When a circuit breaker opens, the arc starts on a fixed arcing contact and must be led backwards into an arc chute, away from the moving fingers, whose horns rise to the rear. The piece wanted carries that contact, 20 x 10 x 4 mm with its length across the pole, and sits on a flat copper terminal that ends 8 mm behind the contact's centre and has M5 threads 18 mm to each side of it. Two fingers press on the contact with 65 N each, arcs of up to 50 kA burn contact and runner, so both are replaced together from above, and 1,500 poles a year take one each.

Burning decides the design: the runner is a separate piece of 5 mm ETP copper, and two countersunk screws free it with its brazed contact. The 11.3 mm countersinks keep the heads out of the arc's way and stop 2.4 mm short of the contact's ends.

The flat part starts 8 mm ahead of the contact's centre and runs past the terminal's end. The knee lies 14 mm behind the centre, so its bend begins about 12 mm back, clear of the terminal's edge, and the runner beds flat. From there a 25 mm horn drops at 45 degrees. The fingers' horns rise, so the gap widens to the rear and the arc stretches as it travels.

The runner is 58 mm wide. It is laser-cut from sheet and bent once, which needs no press tool at 1,500 a year. An inside radius of 5 mm, one thickness, keeps the copper from cracking. It is silvered after brazing.

The model, in build123d:

```python
"""Arc runner. Carries the arcing contact, is renewed with it, and leads the arc into the breaker's chute"""

from math import cos, radians, sin, tan
from build123d import *

M5_CLEAR = 5.5
M5_SINK = 11.3
RUNNER_W, RUNNER_T, RUNNER_FRONT, RUNNER_KNEE, RUNNER_HORN = 58, 5, 8, 14, 25  # front and knee count from the arcing contact, the horn from the knee
RUNNER_ANGLE, RUNNER_R, RUNNER_SCREW_X = 45, 5, 18


def turned(point, angle, origin=(0, 0)):
    """A point of a frame that stands at origin, turned by angle; a corner radius goes with it."""
    c, s = cos(radians(angle)), sin(radians(angle))
    return (origin[0] + point[0] * c - point[1] * s, origin[1] + point[0] * s + point[1] * c, *point[2:])


def outline(corners):
    """A face from corners (u, v, radius)."""
    with BuildSketch() as sketch:
        Polygon(*[corner[:2] for corner in corners], align=None)
        for u, v, radius in corners:
            if radius:
                fillet(sketch.vertices().sort_by_distance((u, v, 0))[0], radius)
    return sketch.sketch


knee = (RUNNER_KNEE, 0)
outside = (RUNNER_KNEE + RUNNER_T * tan(radians(RUNNER_ANGLE / 2)), RUNNER_T, RUNNER_R + RUNNER_T)
end = [turned((RUNNER_HORN, v, 0), -RUNNER_ANGLE, knee) for v in (0, RUNNER_T)]
with BuildPart() as part:
    with BuildSketch(Plane.YZ):
        add(outline([(-RUNNER_FRONT, 0, 0), (*knee, RUNNER_R), *end, outside, (-RUNNER_FRONT, RUNNER_T, 0)]))
    extrude(amount=RUNNER_W / 2, both=True)
    with Locations((0, 0, RUNNER_T)), GridLocations(2 * RUNNER_SCREW_X, 0, 2, 1):
        CounterSinkHole(M5_CLEAR / 2, M5_SINK / 2, counter_sink_angle=90)

result = part.part
```
